Two 6002 bearings, 15 x 32 x 9 mm, carry a wafer spindle at 4,000 rpm, and this part holds them on the drive plate. With the plate's top as zero, the plate has a 50 bore, 10 deep, and four M5 threads on a circle of 74; the lower bearing lies at -10 to -1 under a wave washer 2 thick, the upper one at 58 to 67, and a cap on top at 67 has three M3 screws on a circle of 45 and takes nitrogen midway between two of them, at radius 21, from a hose with an M5 fitting. Above 50 the bowl's boss, with a bore of 63, is lowered over it in damp air; the belt, 23.5 below zero, pulls 57 N (1.15 N m on a radius of 20.1) plus pretension, and 40 are built a year.

The belt pulls 18 mm below the lower bearing's middle, and the bearings' middles are 68 apart. Before pretension, the lower one therefore takes 57 × 86 / 68 = 72 N and the upper one 15 N, which is why the lower seat sits inside the plate, close to the belt.

The housing is turned from 6061, each seat from its own end. The upper seat is 9 deep. The lower is 11, for bearing and wave washer, so that this bearing floats and the washer preloads both. A 27 bore between them leaves shoulders 2.5 wide.

The body is 56, which leaves 3.5 round it in the boss; the 88 flange stays below. Nitrogen enters at 32, also under the boss, and rises in a 5 hole inside the wall, with 2.5 left to the bearing's seat. Anodising guards against damp, with the seats masked to keep their size.

The part in build123d (millimetres):

```python
"""Spindle housing."""

from math import cos, radians, sin
from build123d import *

DOWN = (0, 0, -1)
PLATE_T = 10
PLATE_TOP = 180
PILOT_FIT = -0.04
SPINDLE_BEARING = (15, 32, 9, 20.4)  # 6002: bore, outside, width, inner ring
HOUSING_TOP, HOUSING_D, HOUSING_PILOT, HOUSING_FLANGE, HOUSING_PCD = 247, 56, 50, (88, 8), 74
CAP_PCD = 45
PURGE_R = 21
PURGE_ANGLE = 60
PURGE_Z = 32
PURGE_D = 5
PURGE_FLAT = 0.7
PURGE_THREAD = 6.3
METRIC = {2: (0.4, 2.4, 3.8, 1.5, 4, 1.6), 3: (0.5, 3.4, 5.5, 2.5, 5.5, 2.4), 4: (0.7, 4.5, 7, 3, 7, 3.2), 5: (0.8, 5.5, 8.5, 4, 8, 4.7),
          6: (1, 6.6, 10, 5, 10, 5.2), 8: (1.25, 9, 13, 6, 13, 6.8)}
STANDING = (Align.CENTER, Align.CENTER, Align.MIN)
CUT = Mode.SUBTRACT


def polar(r, angle):
    return r * cos(radians(angle)), r * sin(radians(angle))


def circle_of(d, count, start=0):
    return [polar(d / 2, start + 360 * k / count) for k in range(count)]


def facing(at, way):
    """The place whose z axis points that way."""
    return Location(Plane(at, z_dir=way))


def disc(d, z0, z1, at=((0, 0),), mode=Mode.ADD):
    with Locations(*[(x, y, z0) for x, y in at]):
        Cylinder(d / 2, z1 - z0, align=STANDING, mode=mode)


def bore(d, z0, z1, at=((0, 0),)):
    disc(d, z0, z1, at, CUT)


def peg(d, length, way, *starts, mode=Mode.ADD):
    with Locations(*[facing(start, way) for start in starts]):
        Cylinder(d / 2, length, align=STANDING, mode=mode)


def drill(d, depth, way, *starts):
    peg(d, depth, way, *starts, mode=CUT)


def tap(m, depth, way, *starts):
    """A blind thread, with its core hole three pitches deeper."""
    pitch = METRIC[m][0]
    drill(m, depth, way, *starts)
    drill(m - pitch, depth + 3 * pitch, way, *starts)


CAP_THREAD = 7
HOUSING_SCREWS, CAP_SCREWS = circle_of(HOUSING_PCD, 4), circle_of(CAP_PCD, 3)
PURGE_PORT = facing((*polar(HOUSING_D / 2 - PURGE_FLAT, PURGE_ANGLE), PURGE_Z), (*polar(1, PURGE_ANGLE), 0))

top, (_, seat, wide, _) = HOUSING_TOP - PLATE_TOP, SPINDLE_BEARING
port = Plane(PURGE_PORT)
with BuildPart() as housing:
    disc(HOUSING_PILOT + PILOT_FIT, -PLATE_T, 0)
    disc(HOUSING_FLANGE[0], 0, HOUSING_FLANGE[1])
    disc(HOUSING_D, 0, top)
    chamfer(housing.edges().filter_by(GeomType.CIRCLE).group_by(SortBy.RADIUS)[-1], 0.5)
    bore(seat - 5, -PLATE_T, top)
    bore(seat, top - wide, top)
    bore(seat, -PLATE_T, wide + 2 - PLATE_T)  # the lower bearing floats on its wave washer
    chamfer(housing.edges().group_by(Axis.Z)[0] + housing.edges().group_by(Axis.Z)[-1], 0.5)
    bore(METRIC[5][1], 0, HOUSING_FLANGE[1], HOUSING_SCREWS)
    tap(3, CAP_THREAD, DOWN, *[(x, y, top) for x, y in CAP_SCREWS])
    bore(PURGE_D, PURGE_Z - 2.5, top, [polar(PURGE_R, PURGE_ANGLE)])
    drill(12, PURGE_FLAT, port.z_dir, port.origin)
    tap(5, PURGE_THREAD, -port.z_dir, port.origin)

result = housing.part
```
